Where the end turns of two phases cross in our servo motor's stator, something has to keep them apart electrically. The drive runs from 200 V, so its pulses reach about 300 V plus spikes.

The lower coil's outer face is an arc of 49.7 mm radius. The next phase's coil lies over 27 mm of its length. Measured from the neck of the end turn, the copper stands 17.5 mm high, and its top edges are bevelled by 1.2 mm. The gap between the two coils is 0.47 mm at the ends of the crossing and 0.7 mm in its middle.

The part goes in from the end, is laced in place with the coils and then soaked in varnish. A thermal switch stops the motor at 130 °C. There are 18 crossings in a motor, so 54,000 pieces a year.

A gap of 0.47 mm leaves room for film and little else. PET 0.25 mm thick withstands far more than the drive's spikes, slips in with 0.22 mm to spare and is stiff enough to push in from the end. It is at its limit near 130 °C, so it depends on the thermal switch.

The piece is a plain rectangle, 17.5 mm high and about 32 mm along the arc, cut with a steel-rule die. That covers the 27 mm of crossing and reaches about 2.5 mm past the copper at each end, so a spark has no short way round. At the top it ends level with the copper, where the bevelled edges keep the two phases apart.

It is curved hot over a form to the coil's 49.7 mm radius. Flat film would spring away from the copper and catch on the next coil before the lacing holds it.

The part in build123d (millimetres):

```python
"""Phase separator."""

import math
from functools import cache
from build123d import *

SLOTS = 18
SLOT_PITCH = 360 / SLOTS
LINER_T = 0.25
COIL_SPAN = 3
TURN_IN = 40.5
TURN_OUT = 55
TURN_T = 4.9
TURN_NECK = 1.5
TURN_H = 16
TURN_PAST = 6
SEPARATOR_PAST = 3


def polar(r, degrees):
    return r * math.cos(math.radians(degrees)), r * math.sin(math.radians(degrees))


def section(*points, rounds=()):
    """A half section (radius, z) to revolve; rounds: (radius of the fillet, corners)."""
    with BuildSketch(Plane.XZ, mode=Mode.PRIVATE) as s:
        Polygon(*points, align=None)
        for radius, corners in rounds:
            fillet([v for v in s.vertices() if any(math.dist((v.X, v.Y), points[k]) < 0.001 for k in corners)], radius)
    return s.sketch


def ring(outer, inner, low, high, out_edge=0, in_edge=0):
    """The half section of a ring, with its edges chamfered."""
    r, q = outer / 2, inner / 2
    points = [(q + in_edge, low), (r - out_edge, low), (r, low + out_edge), (r, high - out_edge), (r - out_edge, high), (q + in_edge, high), (q, high - in_edge), (q, low + in_edge)]
    return section(*[p for k, p in enumerate(points) if p != points[k - 1]])


COIL_ARC, COIL_STEP = COIL_SPAN * SLOT_PITCH, 2 * SLOT_PITCH


def turn_radius(degrees):
    """The middle of a coil's end turn: it leaves the outside of the basket and ends at its inside."""
    return TURN_OUT - TURN_T / 2 - (TURN_OUT - TURN_IN - TURN_T) * (degrees + TURN_PAST) / (COIL_ARC + 2 * TURN_PAST)


def turn_edge(side, *angles):
    """Points of an end turn's outer (1) or inner (-1) face."""
    return [polar(turn_radius(a) + side * TURN_T / 2, a) for a in angles or (-TURN_PAST, COIL_ARC / 2, COIL_ARC + TURN_PAST)]


TURN_FACE = Edge.make_three_point_arc(*turn_edge(1))
SEPARATOR_CENTRE, SEPARATOR_R, SEPARATOR_H = tuple(TURN_FACE.arc_center)[:2], TURN_FACE.radius, TURN_NECK + TURN_H
SEPARATOR_FROM, SEPARATOR_TO = (math.degrees(math.atan2(y - SEPARATOR_CENTRE[1], x - SEPARATOR_CENTRE[0]))
                                for x, y in turn_edge(1, COIL_STEP - TURN_PAST - SEPARATOR_PAST, COIL_ARC + TURN_PAST + SEPARATOR_PAST))


@cache
def make_phase_separator():
    with BuildPart() as p:
        revolve(ring(2 * (SEPARATOR_R + LINER_T), 2 * SEPARATOR_R, 0, SEPARATOR_H), Axis.Z, SEPARATOR_TO - SEPARATOR_FROM)
    return p.part


result = make_phase_separator()
```
